The lower end of a microscope's nose has an M50 x 0.75 internal thread, 4.5 mm deep from its face. Customers screw front lenses into it. When none is fitted, a dust glass must close the hole, and I need the part that holds it there. Past the thread the bore is 50.2 mm wide, up to a shoulder 6 mm from the face, where it narrows to 47 mm.

The glass is a disc 45 mm across and 2 mm thick, cemented in. Two light beams pass through it and together need 38 mm clear. Nothing may stand out below the nose's face, because objects are moved about just underneath, and users take the part out with a pin spanner. It is wiped with alcohol now and then. Stray reflections toward the optics are unwelcome. 2,500 a year.

A threaded ring 4 mm long is screwed in until it tightens against the shoulder. Its lower face then lies 2 mm inside the nose's, so nothing stands out, and 2.5 mm of thread, about three turns, holds it. I turn it from 6061 aluminium tube, which wastes little metal, and anodise it black against reflections.

From below, the ring has a 42 mm opening, 4 mm more than the beams need. At 1.5 mm height it steps out to 45.3 mm. The glass drops in from above onto this step, with 0.15 mm round it for cement and 1.5 mm of support. It lies from 1.5 to 3.5 mm, so the ring protects both its faces. Beside the glass, 2.35 mm of wall remains under the thread's crests.

Two 1.5 mm holes, 0.8 mm deep and 45.6 mm apart, take the pin spanner in the lower face. They are blind, so no dust gets in through them.

CAD program (OpenSCAD, mm):

```openscad
// Glass ring.

$fn = 192;

SIDES = [1, -1];  // the spanner holes lie at +y and -y

edge = 0.3;
eps = 0.6;

outer_d = 50;
height = 4;
bore_d = 42;
seat_d = 45.3;
seat_z = 1.5;

pin_d = 1.5;
pin_depth = 0.8;
pin_y = 22.8;

// A turned profile, with its square ends chamfered.
module turned() {
    rotate_extrude()
        polygon([
            [outer_d / 2 - edge, 0],
            [outer_d / 2, edge],
            [outer_d / 2, height - edge],
            [outer_d / 2 - edge, height],
            [seat_d / 2 + edge, height],
            [seat_d / 2, height - edge],
            [seat_d / 2, seat_z],
            [bore_d / 2, seat_z],
            [bore_d / 2, edge],
            [bore_d / 2 + edge, 0]
        ]);
}

// It ends in the drill's point.
module hole(d, depth) {
    rotate_extrude()
        polygon([
            [0, -eps],
            [d / 2, -eps],
            [d / 2, depth],
            [0, depth + 0.3 * d]
        ]);
}

difference() {
    turned();
    for (s = SIDES)  // for a pin spanner
        translate([0, s * pin_y, 0])
            hole(pin_d, pin_depth);
}
```
